- The pinion takes torque from a 50-tooth wheel on its own axis and passes it to the next wheel of a servo's gear train.
- Axis: a standing hardened pin, 2 mm across. Heights from the pinion's lower end.
- Thrust faces: a fixed boss at −0.05, another turning cluster at 3.25.
- Its own wheel is a separate steel piece, 1.2 mm thick at the hub, from height 0 to 1.2. The two must turn as one.
- Driven wheel: tempered steel, 51 teeth, module 0.3, 20°, shift −0.45, 9.6 mm away, from 1.55 to 2.95.
- 0.055 N m at the peak, 3,000 rpm, both directions, greased.
- Our hobs need free run-out beside the teeth.
- 20,000 pieces a year.

At 3,000 rpm on a standing pin, this gear is also its own bearing. Phosphor bronze suits both jobs, and the tooth force is only 55 / 1.95 = 28 N. The 9.6 mm centres give 13 teeth.

The hob needs run-out, so the pinion is cut alone and joined to its wheel afterwards. Its lower 1.2 mm is turned down to 4.21 mm, which leaves stub teeth that press into a toothed hole in the wheel. Torque then goes through tooth flanks and not through friction alone.

Bronze gives under the press and the bore closes. So the crests are only 0.01 mm tight, and the bore is reamed to 2.05 mm to keep running play. Full teeth, 4.77 mm across, run from 1.2 to 3.0 and cover the driven wheel's width. A plain collar, 3.3 mm across and 0.2 mm high, takes the thrust, so the teeth never rub on the cluster above.

CAD program (CadQuery, mm):

```python
"""First pinion."""

import math
import cadquery as cq

PRESSURE_ANGLE = 20
MODULE, TEETH, SHIFT, BACKLASH = 0.3, 13, 0.45, 0.015
GEAR_EDGE = 0.1
TIP_D = MODULE * (TEETH + 2 + 2 * SHIFT)

WIDTH = 1.2
LENGTH = 3
SOCKET = 4.2
COLLAR = 3.3
ABOVE = 0.2
CREST = 0.01
BORE = 2.05
PINION_BORE_EDGE = 0.15


def tooth_gaps():
    """What the hob takes out of a blank: a ring around involute teeth; one tooth lies on +x."""
    tip = TIP_D + 0.02
    pressure = math.radians(PRESSURE_ANGLE)
    pitch_r = MODULE * TEETH / 2
    base_r = pitch_r * math.cos(pressure)
    root_r = pitch_r - MODULE * (1.25 - SHIFT)
    tooth = MODULE * (math.pi / 2 + 2 * SHIFT * math.tan(pressure)) - BACKLASH

    def flank(r, middle, side):
        roll = math.acos(min(base_r / r, 1))
        half = tooth / 2 / pitch_r + math.tan(pressure) - pressure - math.tan(roll) + roll
        return r * math.cos(middle + side * half), r * math.sin(middle + side * half)

    step = 2 * math.pi / TEETH
    radii = (root_r, (root_r + tip / 2) / 2, tip / 2)
    outline = cq.Workplane("XY").circle(tip / 2 + 1).moveTo(*flank(root_r, 0, -1))
    for k in range(TEETH):
        rising = [flank(r, k * step, -1) for r in radii]
        falling = [flank(r, k * step, 1) for r in reversed(radii)]
        crest = (tip / 2 * math.cos(k * step), tip / 2 * math.sin(k * step))
        outline = (
            outline.threePointArc(rising[1], rising[2])
            .threePointArc(crest, falling[0])
            .threePointArc(falling[1], falling[2])
            .lineTo(*flank(root_r, (k + 1) * step, -1))
        )
    return outline.close().extrude(LENGTH)


def turned(*points):
    """A round piece about z, from the (diameter, z) corners of its half section."""
    return (
        cq.Workplane("XZ")
        .polyline([(d / 2, z) for d, z in points])
        .close()
        .revolve(360, (0, 0, 0), (0, 1, 0))
    )


def pinion_section():
    """Foot, tooth blank and collar."""
    stub, top, e = SOCKET + CREST, LENGTH + ABOVE, GEAR_EDGE
    return [(stub - 4 * e, 0), (stub, 2 * e), (stub, WIDTH), (TIP_D, WIDTH), (TIP_D, LENGTH - e),
            (TIP_D - 2 * e, LENGTH), (COLLAR, LENGTH), (COLLAR, top - e / 2), (COLLAR - e, top)]


def blank(outside, bore, lead_in):
    """A turned blank, with its bore chamfered at both ends."""
    top = outside[-1][1]
    inside = [(bore + 2 * lead_in, top), (bore, top - lead_in), (bore, lead_in), (bore + 2 * lead_in, 0)]
    return turned(*outside, *inside)


result = blank(pinion_section(), BORE, PINION_BORE_EDGE).cut(tooth_gaps())
```
